Two upright members run lengthwise through a cart-moving robot, on either side of a 75 mm wide battery that slides out to the rear, and join its axle to everything above. Heights are from the floor and lengths from the drive axle: a 36 mm cross tube lies 118 ahead and 69 high, cross walls stand 305 ahead and behind, equipment trays meet the outer faces with their tops at 228, and the top cover lies at 296. The battery's floor rests on the cross tube and falls 2 degrees to the rear; an 8 mm pin on the battery's left side must travel 18 mm, worked by a lever that pivots 295 behind and 62 high; a 5 mm pin locks the closed lever to the member, 271 behind and 125 high. Each member takes half of a 2,140 N payload that acts 151 behind the drive axle; casters support the frame 338 behind it. Cables must cross from side to side. 400 a year, indoors.

The member is long, flat and full of openings, so I laser-cut it from 4 mm S235 and weld it into the frame. The payload gives 440 N at the cross tube and 440 × 269 = 118 N m under the load. With a window cut there, the remaining strips have a section modulus of about 25,000 mm³, so the stress is near 5 MPa. Three windows of 100 × 76 therefore cost no strength that matters.

A saddle, open below, takes the cross tube. It is 36.2 mm wide, with the same 0.2 mm of play as the tabs' slots: at 36.0 mm, the tube's own size, a cut on the tight side wouldn't go over the tube. Notches locate the battery's floor and the ties above it, slots take the trays' tabs, and tabs at both ends enter the cross walls. The lower edge follows the 2 degree floor and leaves room for a weld under it.

A heel at the rear carries the lever's pivot and its stop screw. Above it lie a 5.8 mm lock hole and a slot, open to the rear, that lets the battery's pin pass. The same blank serves both sides; on the right the lever's holes stay empty. A notch in the top edge and a 30 mm hole pass the cables.

CAD program (CadQuery, mm):

```python
"""Spine, drawn flat: x runs to the rear from the drive axle, and y is the height from the floor."""

import math
import cadquery as cq

SIDES = (-1, 1)
BUMPER_Z, BUMPER_TOP_Z = 274, 296
SHEET = 4
SPINE_END = 305
FLOOR_FROM = -245
TAB, TAB_LENGTH, TAB_PLAY = 20, 3.5, 0.2  # tabs and slots locate the plates for welding
FLOOR_TABS = (-90, 120, 330)
TRAY_TABS = (-150, 150)
END_TAB_Z = 245
TUNNEL_TILT = 2  # the battery's floor lies on the cross tube and falls to the rear, so that the battery slides out under the cap that overhangs the robot's rear
TRAY_Z, SHELF_Z = 228, BUMPER_Z - SHEET  # top of the trays, underside of the shelves
BULKHEAD_LOW_Z = 104
RIB_X = 226
WAY_Z = (TRAY_Z + SHELF_Z) / 2
TIES_AT = (40, 215, 390)
SPINE_WINDOWS, SPINE_WINDOW_Z = (-180, -50, 80), (122, 198)
CABLE_HOLE = 30
BATTERY_CABLE_X = -268
HARNESS_X = (-SPINE_END + 5, -RIB_X - 6)
HARNESS_R = 5
PIVOT_X = -118
PIVOT_Z = 69
SLEEVE_D = 36
BATTERY = (545, 75, 198)
TUNNEL = cq.Plane(cq.Location((PIVOT_X, PIVOT_Z, 0), (0, 0, 1), -TUNNEL_TILT) * cq.Location((0, SLEEVE_D / 2 + SHEET, 0)))  # on top of the battery floor
LEVER_AT = (413, -15)
LEVER_REACH = 63
LEVER_W = 20
DRIVE_PIN_D = 8
DRIVE_PIN_UP = 25
STOP_REACH = 16
HANDLE_BACK = 16
PIVOT_HOLE = 6.2
LOCK_HOLE = 5.8


def outline(points):
    """A plate with a polygon's outline; a point's third number rounds that corner."""
    plate = cq.Workplane().polyline([p[:2] for p in points]).close().extrude(SHEET)
    for x, y, r in (p for p in points if len(p) > 2):
        plate = plate.edges(cq.selectors.NearestToPointSelector((x, y, SHEET / 2))).fillet(r)
    return plate


def holes(points, diameter):
    """Cutter for round holes."""
    return cq.Workplane().pushPoints(points).circle(diameter / 2).extrude(SHEET)


def window(x0, x1, y0, y1, radius):
    """Cutter for a window with round corners."""
    return (
        cq.Workplane(origin=((x0 + x1) / 2, (y0 + y1) / 2, 0))
        .rect(abs(x1 - x0), abs(y1 - y0))
        .extrude(SHEET)
        .edges("|Z")
        .fillet(radius)
    )


def tabs(points, size):
    """Tabs of that size."""
    return cq.Workplane().pushPoints(points).rect(*size).extrude(SHEET)


def tab_slots(points, size):
    """Cutter for the slots of tabs of that size."""
    return tabs(points, (size[0] + TAB_PLAY, size[1] + TAB_PLAY))


def in_tunnel(along, up):
    """A place beside the battery's tunnel, in a spine's sketch."""
    return TUNNEL.toWorldCoords((along, up)).toTuple()[:2]


LOCK_AT = (-HANDLE_BACK - LEVER_W / 2, LEVER_REACH)  # from the lever's pivot
SPINE_PIVOT, SPINE_LOCK, SPINE_STOP = [in_tunnel(LEVER_AT[0] + x, LEVER_AT[1] + y) for x, y in ((0, 0), LOCK_AT, (-STOP_REACH, 0))]

low = lambda x: (x, PIVOT_Z + SLEEVE_D / 2 - 3 - (x - PIVOT_X) * math.tan(math.radians(TUNNEL_TILT)))  # room for a weld under the floor
lobe = [(*low(PIVOT_X - 60), 20), (PIVOT_X - 28, PIVOT_Z - 10, 6), (PIVOT_X + 28, PIVOT_Z - 10, 6), (*low(PIVOT_X + 60), 20)]
heel = [(*low(SPINE_END - 60), 10), (SPINE_END - 38, SPINE_PIVOT[1] - 12, 10), (SPINE_END, SPINE_PIVOT[1] - 12, 6)]  # the left one carries the battery's lever

spine = (
    outline([*heel, (SPINE_END, BUMPER_TOP_Z), (-SPINE_END, BUMPER_TOP_Z), (-SPINE_END, BULKHEAD_LOW_Z), (*low(FLOOR_FROM), 20), *lobe])
    .union(tabs([(way * SPINE_END, END_TAB_Z) for way in SIDES], (2 * TAB_LENGTH, TAB)))
    .cut(tab_slots([(x, TRAY_Z - SHEET / 2) for x in TRAY_TABS], (TAB, SHEET)))
)

# notches for the floor and the ties
notches = [(x, -15) for x in FLOOR_TABS] + [(x, BATTERY[2] + 1 + 15) for x in TIES_AT]
spine = spine.cut(cq.Workplane(TUNNEL).pushPoints(notches).rect(TAB + TAB_PLAY, 30).extrude(SHEET))

# way of the battery's pin
spine = spine.cut(
    cq.Workplane(TUNNEL)
    .pushPoints([(LEVER_AT[0] + 15, LEVER_AT[1] + DRIVE_PIN_UP)])
    .slot2D(32 + DRIVE_PIN_D + 3, DRIVE_PIN_D + 3)
    .extrude(SHEET)
)

for at, diameter in ((SPINE_PIVOT, PIVOT_HOLE), (SPINE_LOCK, LOCK_HOLE), (SPINE_STOP, 4)):
    spine = spine.cut(holes([at], diameter))

# saddle for the axle sleeve
spine = spine.cut(
    cq.Workplane(origin=(PIVOT_X, PIVOT_Z - 15, 0))
    .slot2D(30 + SLEEVE_D + TAB_PLAY, SLEEVE_D + TAB_PLAY, 90)
    .extrude(SHEET)
)

for x in SPINE_WINDOWS:
    spine = spine.cut(window(x, x + 100, *SPINE_WINDOW_Z, 20))
spine = spine.cut(holes([(BATTERY_CABLE_X, WAY_Z)], CABLE_HOLE))
spine = spine.cut(window(*HARNESS_X, BUMPER_Z, BUMPER_TOP_Z + 20, HARNESS_R))

result = spine
```
